This piece joins a welding head's arm to the end of its boom. Datum: the boom's flat end face, and the boom's axis on it; y is sideways, z up.

Boom side: four M12 threads at y ±40, z ±75, two 6 mm locating pins at y 0, z ±75 that stand out 14 mm, and a 56 mm cable hole at y −15. Arm side, parallel to it and 180 mm ahead: a 120 mm square flange behind a 10 mm insulating plate, centred on y −15, with M12 threads 32 mm either way and a 56 mm cable hole. Its screws sit in insulating bushes of 18 mm with 26 mm heads, pushed in from the boom's side.

Head and flux weigh 630 N, up to 0.94 m ahead of the datum. More cables come down from above and turn into the arm. A cable clip needs an M4 thread on the −y side, 116.5 mm ahead and 17 mm up. Every screw must take a straight key. 40 a year.

I use a 200 mm length of 180 × 180 × 8 mm tube in S355, standing upright. Two opposite walls become the two flanges, already parallel, and the open top lets the cables drop in and turn toward the arm. A welded bracket would need the same two plates, plus seams and straightening. A section of 180 × 160 mm would match the boom's width, but it is not a stock size of tube. The square one is, and its middle lies at y +10. That keeps the −y wall flush with the boom's side, where the head's slide passes with a gap of 10 mm, and puts the extra 20 mm on the +y side, which is free.

Access settles the holes. Each wall's screws go in through the opposite wall: 20 mm holes in the arm's wall pass the M12 heads for the boom, and 27 mm holes in the boom's wall pass the bushes with their 26 mm heads. The arm is therefore fitted first, on the bench. The pins get 6.6 mm holes, and both walls a 56 mm hole for the cables.

The head's moment is 630 × 0.94 = 592 N m. Over 150 mm between the boom's screw rows, each upper M12 is pulled with 2 kN. At the arm's side the moment is 630 × (0.94 − 0.18) = 479 N m, but the rows are only 64 mm apart, so each upper M12 there is pulled with 3.7 kN. Two saw cuts and one drilling jig make the piece.

CAD program (build123d, mm):

```python
"""Nose box. An upright length of tube; its origin lies on the boom's end face, on the boom's axis."""

from build123d import *

RIGHT = (1, 0, 0)
LEFT = (-1, 0, 0)
BACK = (0, 1, 0)
FRONT = (0, -1, 0)
UP = (0, 0, 1)
UNDER = (Align.CENTER, Align.CENTER, Align.MAX)
CLEAR = {4: 4.5, 5: 5.5, 6: 6.6, 8: 9, 10: 11, 12: 13.5, 16: 17.5}
LOCATING_D = 6
NOSE_PINS = [(0, z) for z in (-75, 75)]
CLIP_SCREW = 10.5
BOOM_D = 160
BOOM_BACK = -190
BOOM_Y = BOOM_BACK - BOOM_D / 2
NOSE_HOLE = 56
NOSE_SCREWS = [(y, z) for y in (-40, 40) for z in (-75, 75)]
NOSE_BOX_L = 180
NOSE_BOX_W = 180  # a stock tube, wider than the boom; its -y wall is flush with the boom's side
NOSE_BOX_H = 200
NOSE_BOX_WALL = 8
ARM_Y = -285
BUSH_D = 18
ARM_SCREWS = [(y, z) for y in (-32, 32) for z in (-32, 32)]
NOSE_ACCESS, ARM_ACCESS, NOSE_CLIP = 20, 27, (106, 17)


def at(x, y, z, up=UP, ahead=None):
    """A place whose own z points up, and whose own x points ahead."""
    return Location(Plane(origin=(x, y, z), z_dir=up, x_dir=ahead or (BACK if up[0] else RIGHT)))


def bored(d, depth, places):
    with Locations(*places):
        Cylinder(d / 2, depth, align=UNDER, mode=Mode.SUBTRACT)


def hollow_section(w, h, wall, r):
    with BuildSketch() as section:
        RectangleRounded(w, h, r)
        RectangleRounded(w - 2 * wall, h - 2 * wall, r - wall, mode=Mode.SUBTRACT)
    return section.sketch


side = ARM_Y - BOOM_Y
with BuildPart() as box:
    extrude(Pos(NOSE_BOX_L / 2, (NOSE_BOX_W - BOOM_D) / 2) * hollow_section(NOSE_BOX_L, NOSE_BOX_W, NOSE_BOX_WALL, 2 * NOSE_BOX_WALL), NOSE_BOX_H / 2, both=True)
    for x, way, nose, arm in ((0, LEFT, CLEAR[12], ARM_ACCESS), (NOSE_BOX_L, RIGHT, NOSE_ACCESS, BUSH_D)):  # each wall's screws go in straight through the other wall, the arm's first
        bored(nose, NOSE_BOX_WALL, [at(x, y, z, way) for y, z in NOSE_SCREWS])
        bored(arm, NOSE_BOX_WALL, [at(x, side + y, z, way) for y, z in ARM_SCREWS])
        bored(NOSE_HOLE, NOSE_BOX_WALL, [at(x, side, 0, way)])
    bored(CLEAR[LOCATING_D], NOSE_BOX_WALL, [at(0, y, z, LEFT) for y, z in NOSE_PINS])
    bored(4, NOSE_BOX_WALL, [at(NOSE_CLIP[0] + CLIP_SCREW, -BOOM_D / 2, NOSE_CLIP[1], FRONT)])

result = box.part
```
